Two tapered roller bearings share a Ø20 gearbox shaft. This part keeps their inner rings apart, so that a nut can clamp the stack hard without overloading the rollers.

- Gap between the inner rings' faces: 14.0 mm nominal. Each gearbox needs its own fine setting, in steps a fitter can make at the bench.
- The inner rings' facing ends measure Ø20 to Ø26.2; the cages begin outside that.
- Clamping force up to 15 kN.
- The part turns with the shaft, in oil.
- It must slide on by hand. 400 a year.

I don't try to make the length exact. The ring is 13.8 mm long, and a 0.2 mm shim fills the nominal gap; the fitter changes the shim to set the preload, and all spacers stay alike.

The outside is Ø26, just within the inner rings' ends, so it stays clear of the cages. The bore is Ø20.2, so it slides over the shaft freely; the bearings centre the shaft, not this ring. Between them, less the chamfers, is an area of 167 mm², and 15 kN presses it with about 90 MPa. C45 takes that without settling, so the preload stays.

It is turned from bar. What matters is that the ends are parallel, because a wedge would tilt the bearings. Both ends have 0.3 mm chamfers, inside and out, so no burr lies between the faces.

The model, in CadQuery:

```python
"""Pinion spacer."""

import cadquery as cq

PINION_BEARING = (20, 42, 15)
SHIM_T = 0.2
PINION_SHOULDER = 14

spacer = (
    cq.Workplane("XY")
    .circle(26 / 2)
    .circle((PINION_BEARING[0] + 0.2) / 2)
    .extrude(PINION_SHOULDER - SHIM_T)
    .faces("<Z or >Z")
    .edges()
    .chamfer(0.3)
)

result = spacer
```
